Two pneumatic cylinders stand upright in a robot gripper and work its clamp. They need a floor, which also ties the gripper's two side plates together. Datum: the gripper's centre, x along the side plates, y across.

- Side plates: inner faces at y = ±115, with clearance holes for M6 at x = −60, −2 and 48, all at one height. They reach from x = −75 to 90 at the top.
- At x = 66 the tip of another screw may stand slightly proud of each inner face.
- Cylinders: 47 mm square, centred at (−30, 80) and (48, 80). Each has four M6 threads in its foot, on a 32.5 mm square.
- Together they pull up on the floor with 830 N.
- Nothing may stick out below.
- It rides on the arm, so mass counts.
- 200 a year.

The floor has to take screws from three sides: from below into the cylinders and through both side plates into its edges. The edge threads set the thickness. M6 in 12 mm plate leaves 3 mm on each side.

I take 6061-T6, laser-cut to 163 × 230 mm and then drilled, counterbored and tapped. Three threads in each edge are 17 mm deep and pass between the cylinders' screws.

Eight holes for the cylinders are counterbored 6.5 mm from below, so the heads disappear and 5.5 mm stays under them.

The cylinders sit 35 mm from one edge. Their 830 N bends the plate with 830 × 35 × 195 / 230 = 24.6 N·m, which stays below 10 MPa there. The other half carries less, so a window of 123 × 80 mm takes out about 0.3 kg. The two 20 mm strips beside it are the weakest section: 126 N × 111 mm = 14 N·m gives about 15 MPa.

At x = 66 each edge has a notch 16 mm wide and 3 mm deep, clear of the screw tips.

The model, in CadQuery:

```python
"""Cylinder plate."""

import math
import cadquery as cq

CLEAR = {6: 6.6}
CORE = {6: 5}
SINK = {6: 11}
PITCH = {6: 1}
POINT = math.tan(math.radians(20)) / 2  # height of a 140 degree drill point, in diameters


def grid(us, vs):
    return [(u, v) for u in us for v in vs]


def both(v, about=0):
    return (about - v, about + v)


def oblong(xs, ys, r):
    """A block as thick as the plate, with its upright edges rounded by r."""
    return (
        cq.Workplane("XY")
        .box(xs[1] - xs[0], ys[1] - ys[0], SPAN_T, centered=False)
        .edges("|Z")
        .fillet(r)
        .translate((xs[0], ys[0], 0))
    )


def tapped(size, depth):
    """The tool for a blind tapped hole that runs from the origin toward -Y."""
    r, core = size / 2, CORE[size] / 2
    drilled = depth + 3 * PITCH[size]
    return (
        cq.Workplane("XY")
        .polyline([
            (0, 0),
            (r, 0),
            (r, -depth),
            (core, -depth),
            (core, -drilled),
            (0, -drilled - CORE[size] * POINT),
        ])
        .close()
        .revolve(360, (0, 0, 0), (0, 1, 0))
    )


FRAME_X = (-75, 90)
FRAME_IN = 115
SPAN_T = 12
FOOT_BOLTS = (-102, -88, 66)
SPAN_BOLTS = (-60, -2, 48)
SPAN_X = (FRAME_X[0], FRAME_X[1] - 2)

CYLINDERS = grid((-30, 48), [80])
CYLINDER_BOLTS = grid(both(16.25), both(16.25))
CYLINDER_PLATE_HOLES = [(x + u, y + v) for x, y in CYLINDERS for u, v in CYLINDER_BOLTS]

plate = oblong(SPAN_X, both(FRAME_IN), 2)
plate = plate.cut(oblong((-55, 68), (-84, -4), 12))
for y in both(FRAME_IN + 3):  # clear of the screw tips at x = 66
    plate = plate.cut(oblong(both(8, FOOT_BOLTS[-1]), both(6, y), 2))

# clearance holes for screws whose heads are sunk into the underside
plate = plate.cut(
    cq.Workplane("XY").pushPoints(CYLINDER_PLATE_HOLES).circle(CLEAR[6] / 2).extrude(SPAN_T)
)
plate = plate.cut(
    cq.Workplane("XY").pushPoints(CYLINDER_PLATE_HOLES).circle(SINK[6] / 2).extrude(6.5)
)

# threads in both edges
for x in SPAN_BOLTS:
    thread = tapped(6, 17).translate((x, FRAME_IN, SPAN_T / 2))
    plate = plate.cut(thread).cut(thread.mirror("XZ"))

result = plate
```
